- Clamps a tool plate to the end of a piston rod. The rod's axis may lie up to 0.5 mm off the plate's hole.
- Datum: the plate's back face; distances forward are positive.
- Plate: 34 mm hole from 0 to 18, then a recess 66 mm wide up to the front face at 32. Nothing may stand out of it.
- Behind the plate: a washer with a 34 bore from 0 to -5, then a nut fixed on the rod.
- Rod: M26 x 1.5, its tip at 23.
- Pull 7,150 N; push goes through the nut. It is tightened to 100 N m from the front only.
- Needed: 300 a year.

The fitting is a long cap nut. Its shank reaches through the plate to gain thread, and its head pulls the plate against the washer.

The shank is 33 mm in the 34 mm hole, which gives the 0.5 mm all round. It is 22 mm long and ends inside the washer, 1 mm short of the nut, so the plate is clamped before the shank can touch. That gives 27 mm of engaged thread. The blind bore is 32 mm deep and clears the rod's tip by 5.

The 46 mm hexagon is 12 mm thick and stays 2 mm below the front face, with room for a socket in the recess.

C45 bar is turned and threaded, and the hexagon milled. The wall round the thread is 3.5 mm, or 324 mm². Tightening loads it most: about 100 N m / (0.2 x 0.026 m) = 19 kN, which is 59 MPa.

CAD program (FreeCAD, mm):

```python
"""End fitting. z = 0 is the underside of the head."""

import math

import FreeCAD as App
import Part
from FreeCAD import Vector

LEAD = 1  # lead-in of seats, spigots and shaft ends
EDGE = 0.5  # lead-in of small holes and thin rings
FINE = 1.5  # pitch of all fine threads
FITTING_AF = 46
FITTING_BEVEL = 1.5
FITTING_HEAD = 12
FITTING_D = 33
FITTING_L, FITTING_BORE_L, FITTING_TAP = 34, 32, 29.5  # the shank ends inside the washer, 1 short of the nut
NOSE_D = 26


def half_section(*points):
    """Half the section of a round piece about Z, from (diameter, z) corners."""
    corners = [Vector(d / 2, 0, z) for d, z in points]
    return Part.Face(Part.makePolygon(corners + corners[:1]))


length = FITTING_L - FITTING_HEAD
floor, tap_end = FITTING_BORE_L - length, FITTING_TAP - length

corner_r = FITTING_AF / 2 / math.cos(math.radians(30))
corners = [Vector(corner_r * math.cos(math.radians(60 * i)), corner_r * math.sin(math.radians(60 * i)), 0)
           for i in range(6)]
head = Part.Face(Part.makePolygon(corners + corners[:1])).extrude(Vector(0, 0, FITTING_HEAD))
head = head.makeChamfer(FITTING_BEVEL, [e for e in head.Edges if abs(e.CenterOfMass.z - FITTING_HEAD) < 1e-4])

shank = Part.makeCylinder(FITTING_D / 2, length, Vector(0, 0, -length))
shank = shank.makeChamfer(LEAD, [e for e in shank.Edges if abs(e.CenterOfMass.z + length) < 1e-4])

bore = half_section((0, -length), (NOSE_D + 2 * EDGE, -length), (NOSE_D, EDGE - length), (NOSE_D, tap_end),
                    (NOSE_D - FINE, tap_end), (NOSE_D - FINE, floor), (0, floor))
bore = bore.revolve(Vector(0, 0, 0), Vector(0, 0, 1), 360)

result = head.fuse(shank).removeSplitter().cut(bore)
Part.show(result)
```
